- Fixed body of an air slide: guides two moving shafts and holds the cylinder between them. 1,200 a year.
- Datum: rear face y = 0, centreline x = 0, underside z = 0. All axes at z = 15.5 mm.
- Shafts at x = ±34.925, each in two ball bushings 22.225 × 31.75 mm, with a 24 mm spacer between them, 7/8 in retaining rings outside them and a 3.2 mm wiper outside each ring.
- Stop bumpers, 28.6 mm across, lie on the ends at y = 0 and 101.6. Each needs a groove 23.6 × 1.2 mm, 1.2 mm inside the bore.
- Cylinder head: 22.2 mm across, flat 10.2 mm below its axis, shoulder at y = 59.5. Its 15.9 mm nose runs 18 mm forward and takes a 3/4 in hexagon nut. Port upward at y = 50.8.
- A 26 mm square coupling enters 7.1 mm at the front.
- Base: 1/4-20 screws from below, or #10 socket head screws from above, at x = ±19.05, y = 62.5; 3/16 in dowels at x = ±22.225, y = 55.
- Another slide's plate bolts to either side: #6-32, 85.7 × 21.6 mm, centred at y = 50.8, z = 15.5.
- Stops: 1.05 kN per shaft. Slide limit 1.6 kg.

The body needs two long parallel bores and a wall across the middle, so it becomes an H. In 6061-T6 it weighs about 0.40 kg; steel would add 0.76 kg to a slide limited to 1.6 kg. It is milled from flat bar, and each leg is bored straight through so that its two bushings share one line. Hard anodising protects the faces.

At 31 mm thick, 4.4 mm of wall remains above and below each bore, and 3.7 mm at its grooves. The rear slot is 38.1 mm wide and clears the cylinder. The front window, 31 mm wide, passes the coupling and a socket for the nose nut.

The web is 17.5 mm thick. A 5.5 mm deep seat leaves 12 mm under the head's shoulder. The seat's flat, with 0.15 mm of play, keeps the port upward. A curved relief 5 mm deep opens the web above the port for its fitting. The base screws go into the web and the dowels in where it meets the legs, clear of the bushing bores.

The model, in build123d:

```python
"""Block. The H block. Origin: the middle of the rear face's lower edge."""

from collections import namedtuple
from build123d import *

INCH = 25.4
EDGE = 0.3  # broken edges
LEAD = 0.5  # lead-in chamfers
Thread = namedtuple("Thread", "name d pitch drill")
UNC_6 = Thread("#6-32 UNC", 0.138 * INCH, INCH / 32, 2.7)
UNC_QUARTER = Thread("1/4-20 UNC", INCH / 4, INCH / 20, 5.1)
BLOCK_W, BLOCK_L, BLOCK_T = 104, 4 * INCH, 31
AXIS_Z = BLOCK_T / 2
SHAFT_PITCH = 2.75 * INCH
SLOT_W, SLOT_L, WINDOW_W = 1.5 * INCH, 54, 31
WEB_T, WEB_R = 17.5, 5
RELIEF_D, RELIEF_REACH, RELIEF_DEPTH = INCH, 5, 5  # room for the fitting in the front port
HEAD_SEAT_D, HEAD_SEAT_DEPTH = 15 / 16 * INCH, 5.5
SEAT_FLAT_PLAY, SEAT_CORNER_R = 0.15, 7.25  # the seat's flat clocks the cylinder, port upward
NOSE_HOLE_D = 16
BOLT_PITCH, BOLT_Y = 1.5 * INCH, 62.5
BOLT_CBORE_D, BOLT_CBORE_DEPTH = 3 / 8 * INCH, 5.5  # for #10 socket head screws
BOLT_THREAD_L = INCH / 2  # 1/4-20 from below
DOWEL_D, DOWEL_DEPTH = 3 / 16 * INCH, 6  # for 3/16 in dowel pins
DOWEL_PITCH, DOWEL_OFFSET = 1.75 * INCH, 7.5
SIDE_SPAN, SIDE_ROWS = 3.375 * INCH, 21.6  # #6-32 pattern in each side, which the corner holes of another slide's plate match
SIDE_THREAD_L, SIDE_DRILL_L = 6.5, 8
BUSHING_D = 7 / 8 * INCH
RING_GROOVE_D = 23.6
RING_GROOVE_W = 1.2
BEAD_DEPTH, RING_DEPTH = 1.2, 5.8  # from the leg's end to the like grooves of the bumper's bead and the ring
HEAD_FLAT_AT = 10.2
SHAFT_X = SHAFT_PITCH / 2
WEB_FRONT_Y = SLOT_L + WEB_T
BOLTS = [(side * BOLT_PITCH / 2, BOLT_Y) for side in (-1, 1)]
DOWELS = [(side * DOWEL_PITCH / 2, BOLT_Y - DOWEL_OFFSET) for side in (-1, 1)]
SIDE_HOLES = [(k * SIDE_SPAN / 2, row * SIDE_ROWS / 2) for row in (-1, 1) for k in (row, 0, -row)]
SHAFT_HOLES = [(-SHAFT_X, 0), (SHAFT_X, 0)]

with BuildPart() as block:
    with BuildSketch():
        Rectangle(BLOCK_W, BLOCK_L, align=(Align.CENTER, Align.MIN))
        RectangleRounded(SLOT_W, 2 * SLOT_L, WEB_R, mode=Mode.SUBTRACT)
        with Locations((0, BLOCK_L)):
            RectangleRounded(WINDOW_W, 2 * (BLOCK_L - WEB_FRONT_Y), WEB_R, mode=Mode.SUBTRACT)
    extrude(amount=BLOCK_T)
    chamfer(block.edges().filter_by(Plane.XY), EDGE)

    # Relief for the port fitting
    with BuildSketch(Plane.XY.offset(BLOCK_T)):
        with Locations((0, SLOT_L + RELIEF_REACH - RELIEF_D / 2)):
            Circle(RELIEF_D / 2)
    extrude(amount=-RELIEF_DEPTH, mode=Mode.SUBTRACT)

    # Bushing bores; each end has a lead-in, a groove for the bumper's bead and one for the ring
    for y, outward in ((0, -1), (BLOCK_L, 1)):
        end = Plane((0, y, AXIS_Z), x_dir=(1, 0, 0), z_dir=(0, outward, 0))
        with Locations(end), Locations(*SHAFT_HOLES):
            CounterSinkHole(BUSHING_D / 2, BUSHING_D / 2 + LEAD, BLOCK_L, 90)
        with BuildSketch(end.offset(-BEAD_DEPTH), end.offset(-RING_DEPTH)):
            with Locations(*SHAFT_HOLES):
                Circle(RING_GROOVE_D / 2)
        extrude(amount=-RING_GROOVE_W, mode=Mode.SUBTRACT)

    # Seat of the cylinder in the web, with a flat below
    web = Plane((0, SLOT_L, AXIS_Z), x_dir=(1, 0, 0), z_dir=(0, -1, 0))
    with BuildSketch(web) as seat:
        Circle(HEAD_SEAT_D / 2)
        with Locations((0, -HEAD_FLAT_AT - SEAT_FLAT_PLAY)):
            Rectangle(HEAD_SEAT_D, HEAD_SEAT_D, align=(Align.CENTER, Align.MAX), mode=Mode.SUBTRACT)
        fillet(seat.vertices().group_by(Axis.Y)[0], SEAT_CORNER_R)
    extrude(amount=-HEAD_SEAT_DEPTH, mode=Mode.SUBTRACT)
    with Locations(web.offset(-HEAD_SEAT_DEPTH)):
        CounterSinkHole(NOSE_HOLE_D / 2, NOSE_HOLE_D / 2 + LEAD, WEB_T, 118)

    # Mounting holes
    with Locations(Plane.XY.offset(BLOCK_T)), Locations(*BOLTS):
        CounterBoreHole(UNC_QUARTER.drill / 2, BOLT_CBORE_D / 2, BOLT_CBORE_DEPTH)
    with Locations(*BOLTS):
        Hole(UNC_QUARTER.d / 2, BOLT_THREAD_L)
    with Locations(*DOWELS):
        Hole(DOWEL_D / 2, DOWEL_DEPTH)
    for side in (-1, 1):
        flank = Plane((side * BLOCK_W / 2, BLOCK_L / 2, AXIS_Z), x_dir=(0, 1, 0), z_dir=(side, 0, 0))
        with Locations(flank), Locations(*SIDE_HOLES):
            CounterBoreHole(UNC_6.drill / 2, UNC_6.d / 2, SIDE_THREAD_L, SIDE_DRILL_L)

result = block.part
```
